We need the sheet for a servo motor's stator: a 48 mm stack per motor, 8,000 motors a year. Its edge is the motor's outside. Datum: shaft axis; "x4" means every 90°.

- Rotor: eight poles, 58.8 across, 0.6 running gap, 6,000 rpm (400 Hz). Its own sheet, 52.2 across, should come from the same strip.
- Winding: twelve coils, one to a tooth, 158 turns of 0.5 mm wire, laid by a needle that needs a 3 mm slot mouth. Allow 1.25 of insulation on the iron and 1.6 between coils. Each tooth carries 0.54 mWb.
- M5 screws x4 at (49, 29), 8 mm pins x4 at (49, -29), and a loose 1.5 mm peg at radius 48.3, 105°.
- Outline: 110 square, corners cut back through (55, 34), (38, 38), (34, 55), R6, for the mounting bolts.

Flux sets the tooth and copper sets the slot. An 8 mm tooth carries 0.54 mWb over 48 mm at 1.4 T, just below where the steel saturates. The slots run from 31.5 to 47 mm from the axis. That leaves each coil side about 53 mm² for its 31 mm² of copper.

Behind the slots the yoke carries up to 0.58 of a tooth's flux. Its narrowest place is the 5.9 mm beside an 8 mm pin hole, at about 1.1 T.

The material is M400-50A in 0.5 mm, so 96 sheets make a stack. Thinner sheet would lose less at 400 Hz, but means more strokes and dearer strip.

At 768,000 sheets a year a progressive die is the clear choice. It punches the rotor sheet first, out of what becomes the 60 mm bore, then the slots, the bore and the outline. The screw holes are 5.5 mm. The pin holes are 8 mm, so that they locate the stack.

The model, in CadQuery:

```python
"""Stator lamination."""

import math
import cadquery as cq

FRAME = 110
LOBE_TIP = 34  # from the middle of a side to where the recess wall meets it
RECESS = 38  # inner corner of a recess, from both middle planes
LOBE_R = 6
LOBE_OUT, LOBE_ASIDE = 49, 29  # centre of a lobe
TIE_SPOT = (LOBE_OUT, LOBE_ASIDE)  # four lobes in a pinwheel take the tie screws
FREE_SPOT = (LOBE_OUT, -LOBE_ASIDE)  # the other four take the stacking pins
PIN_D = 8
TIE_HOLE = 5.5
SHEET = 0.5
TEETH, TOOTH_W, STATOR_BORE = 12, 8, 60
SLOT_TOP, SLOT_FLOOR, SLOT_MOUTH, SLOT_R = 31.5, 47, 3, 1.5
STACKING_HOLE = PIN_D
PITCH = 360 / TEETH
PEG_HOLE = 2
PEG_R = 48.3
PEG_ANGLE = 105


def lean(depth, angle):
    """How far a face moves aside over depth at that angle."""
    return depth * math.tan(math.radians(angle))


def polar(radius, angle):
    return radius * math.cos(math.radians(angle)), radius * math.sin(math.radians(angle))


def turned(spot, angle):
    """A corner (x, y), turned about the axis."""
    c, s = polar(1, angle)
    return spot[0] * c - spot[1] * s, spot[0] * s + spot[1] * c


def pinwheel(spot):
    return [turned(spot, 90 * k) for k in range(4)]


def slot_side(x):
    """Half the width of a stator slot at x from the axis."""
    return lean(x, PITCH / 2) - TOOTH_W / 2 / math.cos(math.radians(PITCH / 2))


def mirrored(half):
    """Corners above the x axis, completed by their mirror image below it."""
    return [(x, -y) for x, y in half] + half[::-1]


BODY_CORNERS = [turned(corner, 90 * k) for k in range(4) for corner in ((FRAME / 2, LOBE_TIP), (RECESS, RECESS), (LOBE_TIP, FRAME / 2))]
SLOT_CORNERS = mirrored([(STATOR_BORE / 2 - 1, SLOT_MOUTH / 2), (SLOT_TOP, SLOT_MOUTH / 2), (SLOT_TOP, slot_side(SLOT_TOP)), (SLOT_FLOOR, slot_side(SLOT_FLOOR))])
PEG_SPOT = polar(PEG_R, PEG_ANGLE)


def stator_blank(bore):
    return (
        cq.Workplane("XY")
        .polyline(BODY_CORNERS)
        .close()
        .extrude(SHEET)
        .edges("|Z")
        .fillet(LOBE_R)
        .faces(">Z")
        .workplane(origin=(0, 0, SHEET))
        .hole(bore)
        .pushPoints(pinwheel(TIE_SPOT))
        .hole(TIE_HOLE)
        .pushPoints(pinwheel(FREE_SPOT))
        .hole(STACKING_HOLE)
    )


# the corners of the mouth stay sharp
slot = (
    cq.Workplane("XY")
    .polyline(SLOT_CORNERS)
    .close()
    .extrude(SHEET)
    .edges("|Z")
    .filter(lambda edge: abs(edge.Center().y) > SLOT_MOUTH)
    .fillet(SLOT_R)
)

sheet = stator_blank(STATOR_BORE).pushPoints([PEG_SPOT]).hole(PEG_HOLE)
for k in range(TEETH):
    sheet = sheet.cut(slot.rotate((0, 0, 0), (0, 0, 1), k * PITCH))

result = sheet
```
